Each of the twelve slots in a 200 V motor's stator holds two coils of different phases, which must be kept apart after winding, and the slot's mouth must be shut so that no wire strays into the rotor's gap. The stack is 136 mm long. Measured from the motor axis along the slot's middle, the room runs from 52.4 mm at the mouth to 72.4 mm at the back; the lane between the coils is about 3.5 mm wide and the mouth 4 mm. An insulating liner covers the slot walls and folds in over both tooth shoes, ending about 2.2 mm from the middle. Over these lips, 1 mm is free before the wires begin. The winding may reach 155 °C and is varnished afterwards. That makes 36,000 pieces a year.

One constant section does both jobs, so the part is an extruded PPSU profile, sawn to length. PPSU is stiff enough to be pushed into a finished winding, and it withstands 155 °C afterwards.

A web 0.8 mm thick stands between the coils and stops 0.5 mm short of the liner at the slot's back. It leaves over 1 mm on each side in the lane, so it slides in past uneven wires. Two wings, also 0.8 mm thick, spread to about 11.8 mm, follow the slope of the tooth shoes and lap the liner's lips by some 3.6 mm. They close the mouth and cannot fall through it. They are the tight place: in the 1 mm between lips and wires they have only 0.1 mm on each side, so a wire that bulges there must be pressed back before the divider goes in.

At 140 mm, the profile stands 2 mm past each end of the stack, which lengthens the creepage path to the iron. Between phases it adds none, as the coils run on past the divider's ends, still about 3.5 mm apart. The corners along the profile are rounded by 0.3 mm to spare the enamel. Left square, the sawn end that goes in first would scrape the wires, which are only 0.1 mm from the wings. So the edges of both ends are broken by 0.2 mm after sawing, and either end may go first. The wings are then 0.4 mm thick at their very ends and enter with 0.3 mm free on each side; breaking the edges by 0.3 mm would leave a thin edge of 0.2 mm.

CAD program (CadQuery, mm):

```python
"""Slot divider. Pushed in after winding: its web parts the two phases of a slot, and its wings lap the liner's lips and shut the slot's mouth."""

import math
import cadquery as cq

LAMINATIONS = 272
LAMINATION_T = 0.5
STACK_L = LAMINATIONS * LAMINATION_T
TEETH = 12
TOOTH_W = 13
SHOE_AT = 50
YOKE_AT = 70.5
FILM = 0.5
FILM_PLAY = 0.1
FILM_PAST = 2
LINED = FILM + FILM_PLAY
DIVIDER_T = 0.8
DIVIDER_PLAY = 0.1
END_EDGE = 0.2  # broken after sawing, so that the leading end doesn't scrape the wires


def spun(point, angle):
    c, s = math.cos(math.radians(angle)), math.sin(math.radians(angle))
    return point[0] * c - point[1] * s, point[0] * s + point[1] * c


HALF_SLOT = 180 / TEETH
SLOT_TAN = math.tan(math.radians(HALF_SLOT))

front, cos = SHOE_AT + LINED + DIVIDER_PLAY, math.cos(math.radians(HALF_SLOT))
back, tip, half = front + DIVIDER_T, -TOOTH_W / 2 - LINED - FILM, DIVIDER_T / 2
side = [spun((front, tip), HALF_SLOT), spun((back, tip), HALF_SLOT), (back / cos - half * SLOT_TAN, half), ((YOKE_AT - LINED) / cos - FILM, half)]
outline = [(x, -y) for x, y in side] + side[::-1] + [(front / cos, 0)]
section = cq.Sketch().polygon(outline + outline[:1]).vertices().fillet(0.3).reset()

result = (
    cq.Workplane("XY")
    .placeSketch(section)
    .extrude(STACK_L + 2 * FILM_PAST)
    .faces("<Z or >Z")
    .edges()
    .chamfer(END_EDGE)
)
```
